- Carries a servo motor's torque from the rotor core to the customer's pulley or coupling.
- Datum: mounting face, z = 0, z rearward.
- Customer's end: 32 k6, z = -58 to 0; key 10 x 8 x 50, 5 deep, centred at -29; M12 centre thread.
- Seal sleeve, bore 35.06, z = 0.5 to 20, bonded on.
- Bearing, bore 35, z = 20 to 41; needs a shoulder behind it.
- Brake hub, bore 42, z = 43 to 76, then a 1 mm shim against a stop; key 12 x 8 x 25 centred at 59.
- Balance ring, bore 44.97, z = 90 to 96, then rotor core, bore 45, z = 96 to 262, shrunk on; key 14 x 9 x 40 centred at 162. A separate tail shaft fills the core from z = 192.
- 110 N m peak; 1,050 N radial at z = -29; 350 N inward; 2,000 rpm.
- The lathe takes 300 mm.
- 3,000 a year.

Every ring and hub on this shaft goes on from one end or the other, so the diameters rise from both ends to a 52 mm collar between z = 77 and 90. The collar stops the brake's shim in front and the balance ring behind.

The shaft ends at z = 190, 2 mm short of the tail shaft. Its 248 mm fit the lathe, and 94 mm lie in the core.

C45 is strong enough: keyway and thread leave about a 27 mm round with a 12 mm hole, which sees 30 MPa of shear at 110 N m. The 1,050 N act 59.5 mm in front of the bearing's middle and bend the shaft there by 62 N m: 15 MPa on 35 mm, where C45 endures about 100 even at a notch.

The end is ground to 32.01, the middle of k6. The core seat is 45.06, for 0.06 mm of shrink. The step from 35 to 42 mm is the bearing's shoulder. Handbooks ask for 44 mm behind this bearing, a 6307, but the brake's bore allows only 42. Between the chamfers a face 1.5 mm wide is left, about 190 mm2; even if the 350 N pulled outward, it would see only 2 MPa. Run-outs 2 mm wide and 0.3 deep let the wheel grind up to each shoulder. Centres at both ends, the front one in the M12 thread's mouth, carry the shaft while it is ground.

The model, in CadQuery:

```python
"""Drive shaft."""

import math
import cadquery as cq

LEAD_IN = 0.5
SHRINK_FIT = 0.06
HUB_FIT = 0.04
BEARING_FIT = 0.015
CORE_AT = 96
RING_T = 6
FRONT_BEARING, FRONT_BEARING_AT = (35, 80, 21), 20  # 6307
END_D, END_L, END_CHAMFER = 32, 58, 1
END_FIT = 0.01  # the middle of k6
END_THREAD, END_THREAD_L, END_DRILL_L, END_SINK = 12, 28, 34, 16  # the M12 thread, its drill and the mouth of its centre
BRAKE_SEAT_D = 42
COLLAR_D = 52
CORE_SEAT_D = 45
DRIVE_END = 190
RELIEF_W, RELIEF_DEPTH = 2, 0.3  # run-outs for the grinding wheel
SHAFT_KEY = (10, 8, 50, 5, -29)
BRAKE_KEY = (12, 8, 25, 5, 59)
DRIVE_KEY = (14, 9, 40, 5.5, 162)
KEY_FIT = 0.02
BRAKE_HUB_END = 76
BRAKE_SHIM = (42.1, 52, 1)  # DIN 988; chosen from 0.5 to 1.5 thick after measuring, to set the gap
COLLAR_AT = BRAKE_HUB_END + BRAKE_SHIM[2]


def tan(degrees):
    return math.tan(math.radians(degrees))


def turned(rows):
    """A turned piece, from rows of diameter and z."""
    return cq.Workplane("XZ").polyline([(d / 2, z) for d, z in rows]).close().revolve(360, (0, 0, 0), (0, 1, 0))


def tapped(diameter, pitch, thread_length, drill_length):
    """A blind tapped hole from z = 0 downward, with the drill's point."""
    core = round(diameter - pitch, 1)
    return turned([(0, 0), (diameter, 0), (diameter, -thread_length), (core, -thread_length), (core, -drill_length), (0, -drill_length - core / 2 * tan(20))])


def stepped(steps):
    """A shaft's profile from rows of diameter, from, to and chamfer; each step has its chamfer on the side of the next smaller one."""
    points = []
    for k, (d, start, end, edge) in enumerate(steps):
        points += [(d - 2 * edge, start), (d, start + edge)] if k == 0 or steps[k - 1][0] < d else [(d, start)]
        points += [(d, end - edge), (d - 2 * edge, end)] if k == len(steps) - 1 or steps[k + 1][0] < d else [(d, end)]
    return points


FRONT_BEARING_END = FRONT_BEARING_AT + FRONT_BEARING[2]
DRIVE_STEPS = [(END_D + END_FIT, -END_L, 0, END_CHAMFER), (FRONT_BEARING[0] + BEARING_FIT, 0, FRONT_BEARING_END, LEAD_IN), (BRAKE_SEAT_D + HUB_FIT, FRONT_BEARING_END, COLLAR_AT, LEAD_IN),
               (COLLAR_D, COLLAR_AT, CORE_AT - RING_T, LEAD_IN), (CORE_SEAT_D + SHRINK_FIT, CORE_AT - RING_T, DRIVE_END, END_CHAMFER)]
DRIVE_RELIEFS = [(END_D, -RELIEF_W), (FRONT_BEARING[0], FRONT_BEARING_END - RELIEF_W), (BRAKE_SEAT_D, COLLAR_AT - RELIEF_W), (CORE_SEAT_D, CORE_AT - RING_T)]
CENTRE_SINK = 6
CENTRE_ANGLE = 60


def groove(d, z, width):
    return turned([(d, z), (COLLAR_D + 1, z), (COLLAR_D + 1, z + width), (d, z + width)])


def keyway(key, shaft_d):
    """The cutter of a keyway, from its floor outward, on the +y side of its shaft."""
    width, _, length, depth, station = key
    floor = cq.Plane(origin=(0, shaft_d / 2 - depth, station), xDir=(0, 0, 1), normal=(0, 1, 0))
    return cq.Workplane(floor).slot2D(length, width - KEY_FIT).extrude(END_D)


def centre_hole(mouth_d):
    """The 60 degree seat for a lathe's or grinder's centre, from z = 0 downward."""
    return turned([(0, 0), (mouth_d, 0), (0, -mouth_d / 2 / tan(CENTRE_ANGLE / 2))])


end_sink, centre = centre_hole(END_SINK), centre_hole(CENTRE_SINK)
shaft = turned([(0, -END_L), *stepped(DRIVE_STEPS), (0, DRIVE_END)])
for d, z in DRIVE_RELIEFS:
    shaft = shaft.cut(groove(d - 2 * RELIEF_DEPTH, z, RELIEF_W))
for key, shaft_d in [(SHAFT_KEY, END_D), (BRAKE_KEY, BRAKE_SEAT_D), (DRIVE_KEY, CORE_SEAT_D)]:
    shaft = shaft.cut(keyway(key, shaft_d))
for tool in (tapped(END_THREAD, 1.75, END_THREAD_L, END_DRILL_L), end_sink):
    shaft = shaft.cut(tool.rotate((0, 0, 0), (1, 0, 0), 180).translate((0, 0, -END_L)))
shaft = shaft.cut(centre.translate((0, 0, DRIVE_END)))

result = shaft
```
